This housing joins a welding robot's elbow to its forearm. From the elbow axis and the robot's mid-plane, the elbow reducer (pilot 133, sixteen M6 on 146) seats 52 mm to the far side, and its oil-tight motor (pilot 110, four M8 on 130) 8 mm to the near side. The forearm axis runs 170 mm higher. Its reducer's ring (pilot 160, eight M8 on 182) seats 139 mm ahead; a fixed lead tube, 74 mm across and held by four M4 on 88, enters from 19 mm ahead. A belt 90 mm ahead drives that reducer from a unit 138 mm near and 195 up (spigot 56, four M5 on 73, seated 111 ahead), which must shift to tension it. Four wrist leads enter from the front, 20 mm far and 48 up. The holder of their hose takes two M5 in the front face, side by side and 14 mm apart, round a point 77 far and 38 up. Two M6 threads open upward: one for a zeroing gauge, right over the elbow axis, 111 far and 88 up, and one for a cable holder, 124 ahead and 268 up. A 12 kg wire feeder hangs on two M6, 100 mm behind. The elbow peaks at 900 N m; its end buffers strike with 20 kN, 119 mm from the axis. Make 400 yearly.

Two crossing axes, a belt path and an oil room have to sit in one stiff, light body. I sand-cast it in A356 on its side, round one core on the forearm axis, and mill it from six sides.

A barrel of 96 mm radius holds the elbow drive, with reducer and motor seats facing away from each other. The room between them carries oil, so the motor's seat has an O-ring recess, and there is a plug underneath.

Above it a dome of 104 mm radius surrounds the forearm axis, with a wall of about 12 mm where the belt runs. A flat tunnel runs from it to the belt's drive unit. There the pilot is bored to 58 mm for the 56 mm spigot, which leaves it 1 mm all round. The unit's screw holes, 6.6 mm for M5, stop it sooner, so it can shift 0.8 mm each way. A window behind the small pulley lets a hook guide the belt on.

The wrist leads pass a 24 mm hole in the front web. A solid lug on the far side meets the elbow buffers at both ends of travel, with a face for each, and a block at the rear carries the feeder.

CAD program (FreeCAD, mm):

```python
"""Arm housing."""

import math
import FreeCAD as App
import Part
from FreeCAD import Vector

UP, DOWN, FRONT, REAR, NEAR, FAR = Vector(0, 0, 1), Vector(0, 0, -1), Vector(-1, 0, 0), Vector(1, 0, 0), Vector(0, -1, 0), Vector(0, 1, 0)
ORIGIN = Vector(0, 0, 0)
PITCH = {3: 0.5, 4: 0.7, 5: 0.8, 6: 1, 8: 1.25, 10: 1.5, 12: 1.75, 14: 1.5, 16: 1.5}  # M14 and M16 are the oil plugs' fine threads
STOCK = 3
DRAFT = 1.5
LEAD_IN = 0.5
PILOT_PLAY = 0.01
PILOT_CORD = 1.5
RING_SQUEEZE = 0.2
OIL_WAY = 8
DRILL_POINT = 140


def plane(at, up, spin=0):
    """A work plane at a point, turned by spin about its normal."""
    across = App.Rotation(up, spin).multVec(FAR if up.x else REAR)
    return App.Placement(at, App.Rotation(across, up.cross(across), up, "ZXY"))


def along(at, way, distance):
    return at + way * distance


def polar(radius, angle):
    return radius * math.cos(math.radians(angle)), radius * math.sin(math.radians(angle))


def circle_of(count, d, at, up):
    """Points on a bolt circle; they straddle the axes."""
    return [plane(at, up).multVec(Vector(*polar(d / 2, (180 + 360 * k) / count), 0)) for k in range(count)]


def rectangle(u0, u1, v0, v1, r=0):
    """Outlines are lists of corners (u, v, radius), anticlockwise."""
    return [(u0, v0, r), (u1, v0, r), (u1, v1, r), (u0, v1, r)]


def square(size, r=0):
    return rectangle(-size / 2, size / 2, -size / 2, size / 2, r)


class Cut:
    def __init__(self, kind, name, shape, at, depth=0, above=0, islands=()):
        self.kind, self.name, self.shape, self.at = kind, name, shape, at
        self.depth, self.above, self.islands = depth, above, islands


class Bolts:
    """A screwed joint: the heads bear at these points, and the thread begins one grip below."""

    def __init__(self, size, length, grip, up, at):
        self.size, self.length, self.grip, self.up, self.at = size, length, grip, up, at

    def taps(self, name):
        return Cut("tap", name, self.size, self.mouths(), math.ceil(self.length - self.grip + 2 * PITCH[self.size]))

    def mouths(self):
        return [along(p, self.up, -self.grip) for p in self.at]


def bolt_circle(count, size, length, grip, d, at, up):
    return Bolts(size, length, grip, up, circle_of(count, d, at, up))


def sealed_seat(name, pilot, at, up, depth):
    """The pilot for a motor or a cap, under a recess for its O-ring."""
    recess = PILOT_CORD * (1 - RING_SQUEEZE)
    return [Cut("mill", f"{name} O-ring recess", pilot + 2.8 * PILOT_CORD, [at], recess),
            Cut("seat", f"{name} pilot", pilot + PILOT_PLAY, [along(at, up, -recess)], depth - recess)]


ELBOW_RISE = 170
A3_RANGE = (-210, 64)
OVERRUN = 2  # degrees from a software limit to its buffer
GAUGE_SEAT = 18
ELBOW_MOTOR_FLANGE, ELBOW_MOTOR_PILOT, ELBOW_MOTOR_PCD = 11, 110, 130  # flange IEC 60072 FF130
ELBOW_GEAR_D, ELBOW_GEAR_PILOT, ELBOW_GEAR_PILOT_L, ELBOW_GEAR_FLANGE, ELBOW_GEAR_PCD = 159, 133, 19, 20, 146
CASE_SCREWS = 16
A4_GEAR_PILOT = 160
A4_GEAR_PCD = 182
A4_HEAD_SEAT = 74
WASHER = 1
A3_BUFFER_HEIGHT = 32
HOLDER_FOOT = 5
HOLDER_SCREWS = (-7, 7)


def clip_bolts(up, *seats):
    return Bolts(5, 14, HOLDER_FOOT, up, [seat.multVec(Vector(0, step, HOLDER_FOOT)) for seat in seats for step in HOLDER_SCREWS])


STOP_LUG_Y = 124
A3_SEAT_Y = 52
A3_LUG_HALF = 14
A3_GAUGE_AT = Vector(0, 111, 88)
BARREL_R, BARREL_FAR, A3_MOTOR_Y = 96, 95, -8
ARM_FRONT, ARM_REAR, DOME_R = -139, -19, 104
DOME = [(-112, 103), (-88, 101), (-60, 93), (-36, 78), (ARM_REAR + STOCK, 56)]  # x, radius
ARM_FACE, ARM_TAIL = Vector(ARM_FRONT, 0, ELBOW_RISE), Vector(ARM_REAR, 0, ELBOW_RISE)
A4_APEX, A4_BELT_X, TUNNEL_FRONT, TUNNEL_REAR = Vector(-144, -138, 195), -90, -111, -72
A4_BELT_SPAN = math.hypot(A4_APEX.y, A4_APEX.z - ELBOW_RISE)
A4_BELT_ANGLE = -math.degrees(math.atan2(A4_APEX.z - ELBOW_RISE, -A4_APEX.y))
RING_LENGTH, SPIGOT = 60, 4
A4_GEAR_AT = along(ARM_FACE, FRONT, RING_LENGTH)
BEVEL_REAR = TUNNEL_FRONT - A4_APEX.x
BEVEL_FRONT = -32
BEVEL_PCD = 73
BEVEL_PILOT = 58
BEVEL_FACE_AT = Vector(TUNNEL_FRONT, A4_APEX.y, A4_APEX.z)
BELT_WINDOW = 62
BELT_WINDOW_AT = Vector(TUNNEL_REAR - 1, A4_APEX.y, A4_APEX.z)
NOSE_FLANGE = 9
OUTRIGGER, REAR_PLATE = 100, 4
A3_CASE_BOLTS = bolt_circle(CASE_SCREWS, 6, 35, ELBOW_GEAR_FLANGE, ELBOW_GEAR_PCD, Vector(0, A3_SEAT_Y + ELBOW_GEAR_FLANGE, 0), FAR)
A3_MOTOR_BOLTS = bolt_circle(4, 8, 25, ELBOW_MOTOR_FLANGE, ELBOW_MOTOR_PCD, Vector(0, A3_MOTOR_Y - ELBOW_MOTOR_FLANGE, 0), NEAR)
A4_CASE_BOLTS = bolt_circle(8, 8, 150, A4_HEAD_SEAT + RING_LENGTH, A4_GEAR_PCD, along(A4_GEAR_AT, FRONT, A4_HEAD_SEAT), FRONT)
BEVEL_BOLTS = bolt_circle(4, 5, 90, BEVEL_REAR - BEVEL_FRONT + NOSE_FLANGE + WASHER, BEVEL_PCD,
                          A4_APEX + Vector(BEVEL_FRONT - NOSE_FLANGE - WASHER, 0, 0), FRONT)
REAR_BOLTS = Bolts(6, 16, REAR_PLATE, REAR, [Vector(OUTRIGGER + REAR_PLATE, 8, z) for z in (30, 70)])
HOSE_CLIP = plane(Vector(ARM_FRONT, 77, 38), FRONT, 90)
HOSE_BOLTS = clip_bolts(FRONT, HOSE_CLIP)
A3_PLUG_AT, DOME_THREAD_AT, LEAD_HOLE_AT = Vector(0, 19, -BARREL_R + 3), Vector(-124, 0, ELBOW_RISE + DOME_R - 6), Vector(ARM_FRONT, 20, 48)
ARM_LEAD_HOLE = 24
BUSH_FLANGE = 6
BUSH_PCD = 88
GUIDE_D = 74
GUIDE_FLANGE = 3
GUIDE_PLAY = 0.4
BUSH_BOLTS = bolt_circle(4, 4, 16, BUSH_FLANGE + GUIDE_FLANGE, BUSH_PCD, along(ARM_TAIL, REAR, BUSH_FLANGE + GUIDE_FLANGE), REAR)
ARM_CUTS = [
    (FAR, [Cut("mill", "stop lug", rectangle(-156, -66, -26, 106, 12), [Vector(0, STOP_LUG_Y, 0)], 0, STOCK + 2),
           Cut("mill", "room for the reducer flange", ELBOW_GEAR_D + 5, [Vector(0, A3_SEAT_Y, 0)], 0, STOP_LUG_Y - A3_SEAT_Y, [(110, ORIGIN)]),
           Cut("seat", "A3 reducer pilot", ELBOW_GEAR_PILOT + PILOT_PLAY, [Vector(0, A3_SEAT_Y, 0)], ELBOW_GEAR_PILOT_L + 2),
           A3_CASE_BOLTS.taps("A3 reducer screws")]),
    (NEAR, [Cut("mill", "A3 motor face", square(136, 10), [Vector(0, A3_MOTOR_Y, 0)], 0, STOCK),
            *sealed_seat("A3 motor", ELBOW_MOTOR_PILOT, Vector(0, A3_MOTOR_Y, 0), NEAR, 5),
            Cut("mill", "input gear passage", 50, [Vector(0, A3_MOTOR_Y + 5, 0)], 14), A3_MOTOR_BOLTS.taps("A3 motor screws")]),
    (FRONT, [Cut("mill", "front face", rectangle(-116, STOP_LUG_Y + 14, -26, 286, 12), [Vector(ARM_FRONT, 0, 0)], 0, 8),
             Cut("seat", "adapter pilot", A4_GEAR_PILOT + PILOT_PLAY, [ARM_FACE], SPIGOT + 2),
             Cut("mill", "bevel housing face", rectangle(-52, 34, -74, 52, 10), [BEVEL_FACE_AT], 0, 36),
             Cut("seat", "bevel housing pilot", BEVEL_PILOT, [BEVEL_FACE_AT], 31),
             Cut("drill", "way for the wrist leads", ARM_LEAD_HOLE, [LEAD_HOLE_AT], 22), A4_CASE_BOLTS.taps("A4 reducer screws"),
             HOSE_BOLTS.taps("hose holder screws"), BEVEL_BOLTS.taps("bevel housing screws")]),
    (REAR, [Cut("mill", "tail face", 130, [ARM_TAIL], 0, 20), Cut("seat", "lead guide seat", GUIDE_D + GUIDE_PLAY, [ARM_TAIL], 14),
            BUSH_BOLTS.taps("liner bush screws"),
            Cut("mill", "belt window face", BELT_WINDOW + 5, [BELT_WINDOW_AT], 0, STOCK), Cut("seat", "belt window", BELT_WINDOW, [BELT_WINDOW_AT], 9),
            Cut("mill", "rear plate seat", rectangle(-40, 48, -20, 106, 10), [Vector(OUTRIGGER, 0, 0)], 0, 4), REAR_BOLTS.taps("rear plate screws")]),
    (UP, [Cut("mill", "recess", rectangle(-12, 30, -12, 12, 10), [DOME_THREAD_AT], 0, 7), Cut("tap", "thread for a cable holder", 6, [DOME_THREAD_AT], 10),
          Cut("mill", "gauge seat", rectangle(-26, 22, -13, 20, 10), [A3_GAUGE_AT], 0, 4), Cut("tap", "A3 gauge cartridge", 6, [A3_GAUGE_AT], 11)]),
    (DOWN, [Cut("spot", "plug seat", 24, [A3_PLUG_AT], 0, 4), Cut("tap", "A3 oil plug", 16, [A3_PLUG_AT], 15),
            Cut("drill", "oil way", OIL_WAY, [A3_PLUG_AT], 48)])]


def sketch(shape, on):
    """A circle of that diameter, or an outline with its corners rounded."""
    if not isinstance(shape, list):
        return Part.Face(Part.Wire(Part.Circle(on.Base, on.Rotation.multVec(UP), shape / 2).toShape()))
    points, corners = [on.multVec(Vector(c[0], c[1], 0)) for c in shape], []
    for before, here, after, corner in zip(points[-1:] + points, points, points[1:] + points, shape):
        if len(corner) < 3 or not corner[2]:
            corners.append([here])
            continue
        a, b = (before - here).normalize(), (after - here).normalize()
        half = a.getAngle(b) / 2
        leg, bulge = corner[2] / math.tan(half), corner[2] / math.sin(half) - corner[2]
        corners.append([here + a * leg, here + (a + b).normalize() * bulge, here + b * leg])
    edges = []
    for corner, following in zip(corners, corners[1:] + corners):
        if len(corner) == 3:
            edges.append(Part.Arc(*corner).toShape())
        edges.append(Part.LineSegment(corner[-1], following[0]).toShape())
    return Part.Face(Part.Wire(edges))


def inset(shape, by):
    """The same outline, smaller by so much all round."""
    corners = []
    for before, (u, v, r), after in zip(shape[-1:] + shape, shape, shape[1:] + shape):
        a = Vector(before[1] - v, u - before[0], 0).normalize()
        b = Vector(v - after[1], after[0] - u, 0).normalize()
        step = (a + b) * (by / (1 + a.dot(b)))
        corners.append((u + step.x, v + step.y, r and max(r - by * math.copysign(1, a.cross(b).z), 0.3 * r)))
    return corners


def view(at, way):
    """The plane in which outlines square to that way are drawn: (x, y), (x, z) or (y, z)."""
    if way.z:
        return App.Placement(at, App.Rotation())
    if way.y:
        return App.Placement(at, App.Rotation(REAR, 90))
    return App.Placement(at, App.Rotation(FAR, UP, REAR, "ZXY"))


def pad(shape, at, way, length):
    return sketch(shape, view(at, way)).extrude(way * length)


def drafted(shape, at, way, length, angle=DRAFT):
    lean = length * math.tan(math.radians(angle))
    foot = sketch(shape, view(at, way)).OuterWire
    top = sketch(inset(shape, lean), view(along(at, way, length), way)).OuterWire
    return Part.makeLoft([foot, top], True, True)


def spun(profile, at=ORIGIN, way=UP):
    """A revolve of corners (radius, height) about an axis."""
    across = plane(at, way).Rotation.multVec(REAR)
    upright = App.Placement(at, App.Rotation(across, way, across.cross(way), "ZXY"))
    return sketch(profile, upright).revolve(at, way, 360)


def tap_drill(size):
    return round(size - PITCH[size] + 0.01, 1)


def hole_profile(cut):
    r, top, low = cut.shape / 2, cut.above, -cut.depth
    point = 1 / math.tan(math.radians(DRILL_POINT / 2))
    if cut.kind == "seat":
        return [(0, 0), (0, low), (r, low), (r, -LEAD_IN), (r + LEAD_IN, 0)]
    if cut.kind == "tap":
        core, end = tap_drill(cut.shape) / 2, low - 3 * PITCH[cut.shape]
        return [(0, top), (0, end - core * point), (core, end), (core, low), (r, low), (r, top)]
    return [(0, top), (0, low - r * point * (cut.kind == "drill")), (r, low), (r, top)]


def removed(cut, up):
    """What one machined feature takes away."""
    first = cut.at[0]
    if cut.kind == "mill":
        floor = along(first, up, -cut.depth)
        chips = pad(cut.shape, floor, up, cut.depth + cut.above + 0.1)
        for d, centre in cut.islands:
            chips = chips.cut(pad(d, along(centre, up, (floor - centre).dot(up)), up, cut.depth + cut.above + 1))
    else:
        chips = spun(hole_profile(cut), first, up)
    return [chips.translated(at - first) for at in cut.at]


def machined(part, cuts):
    for up, features in cuts:
        part = part.cut([chips for cut in features for chips in removed(cut, up)])
    return part.removeSplitter()


def tilted(outline, angle):
    """An (x, z) outline, turned by that angle from up toward the front."""
    c, s = polar(1, angle)
    return [(u * c - v * s, u * s + v * c, r) for u, v, r in outline]


def belt_tunnel(r_axis, r_shaft, x):
    """The outline round both A4 pulleys."""
    lean = math.degrees(math.asin((r_axis - r_shaft) / A4_BELT_SPAN))
    (u0, v0), (u1, v1) = polar(r_shaft, 90 + lean), polar(r_axis, 90 + lean)
    on = plane(Vector(x, A4_APEX.y, A4_APEX.z), REAR, A4_BELT_ANGLE)
    shaft = [on.multVec(Vector(u, v, 0)) for u, v in ((u0, v0), (-r_shaft, 0), (u0, -v0))]
    axis = [on.multVec(Vector(A4_BELT_SPAN + u, v, 0)) for u, v in ((u1, -v1), (r_axis, 0), (u1, v1))]
    return Part.Face(Part.Wire([
        Part.Arc(*shaft).toShape(),
        Part.LineSegment(shaft[2], axis[0]).toShape(),
        Part.Arc(*axis).toShape(),
        Part.LineSegment(axis[2], shaft[0]).toShape()]))


def dome():
    rim = [Vector(x, r, ELBOW_RISE) for x, r in [(ARM_FRONT - STOCK, DOME_R), *DOME]]
    curve = Part.BSplineCurve()
    curve.interpolate(rim)
    sides = Part.makePolygon([rim[-1], Vector(ARM_REAR + STOCK + 1.5, 0, ELBOW_RISE), Vector(ARM_FRONT - 7, 0, ELBOW_RISE), rim[0]])
    return Part.Face(Part.Wire([curve.toShape(), *sides.Edges])).revolve(Vector(0, 0, ELBOW_RISE), REAR, 360)


def arm_skin():
    reach = A3_LUG_HALF + A3_BUFFER_HEIGHT
    folded = tilted([(-reach, -136, 3), (-reach, -72, 0)], -A3_RANGE[1] - OVERRUN)
    raised = tilted([(reach, -72, 0), (reach, -136, 3)], -A3_RANGE[0] + OVERRUN)
    web = [(-80, -40, 0), (40, 60, 0), (-32, 132, 0), (ARM_FRONT - 4, 132, 0), (ARM_FRONT - 4, 26, 10), (-98, 10, 20)]
    outrigger = [(70, 10, 0), (OUTRIGGER + STOCK, 10, 4), (OUTRIGGER + STOCK, 84, 5), (70, 84, 10)]
    arm = belt_tunnel(80, 45, TUNNEL_FRONT - 7).extrude(REAR * (TUNNEL_REAR - TUNNEL_FRONT + 10))
    arm = arm.common(pad([(TUNNEL_FRONT - 2, -200), (TUNNEL_REAR - 1, -200), (TUNNEL_REAR + 2.6, 0), (TUNNEL_FRONT - 5.6, 0)], ORIGIN, UP, 300))
    for piece in (
        dome(),
        spun([(0, A3_MOTOR_Y - STOCK), (BARREL_R - 0.4, A3_MOTOR_Y - STOCK, 3), (BARREL_R, 0), (BARREL_R - 2, BARREL_FAR, 4), (0, BARREL_FAR)], ORIGIN, FAR),
        drafted(web, ORIGIN, FAR, 56),
        drafted(web, ORIGIN, NEAR, 7),
        drafted([*folded, *raised, (folded[0][0], raised[1][1], 3)], ORIGIN, FAR, STOP_LUG_Y + STOCK, angle=1),  # end stops of A3
        drafted(rectangle(-18, 11, 72, A3_GAUGE_AT.z + 4.5, 4), ORIGIN, FAR, A3_GAUGE_AT.y + GAUGE_SEAT / 2 + 1, angle=1),  # ear for the gauge cartridge
        drafted(outrigger, ORIGIN, FAR, 32),
        drafted(outrigger, ORIGIN, NEAR, 22),
    ):
        arm = arm.fuse(piece)
    return arm.removeSplitter()


def arm_room():
    room = spun([(0, ARM_FRONT - 10), (77, ARM_FRONT - 10), (77, -112), (90, -102, 6), (86, -66, 50), (62, -33, 20), (32, -31), (32, ARM_REAR + 10), (0, ARM_REAR + 10)],
                Vector(0, 0, ELBOW_RISE), REAR)
    room = room.fuse(belt_tunnel(62, 28.5, A4_BELT_X - 9).extrude(REAR * 19))
    room = room.fuse(pad([(-126, 34, 6), (-98, 34, 6), (-72, 70, 20), (-46, 92, 8), (-46, 130, 0), (-108, 130, 0), (-108, 66, 6), (-126, 62, 6)],
                         Vector(0, 3, 0), FAR, 38))  # way for the wrist leads
    return room.removeSplitter()


def arm_casting():
    return arm_skin().cut(spun([(0, 8), (48, 8, 4), (49, 34), (63, 34), (64, 55), (78, 55), (80, 130), (0, 130)], ORIGIN, FAR))


arm = arm_casting().cut(arm_room())
arm = machined(arm, ARM_CUTS)

result = arm
Part.show(result)
```
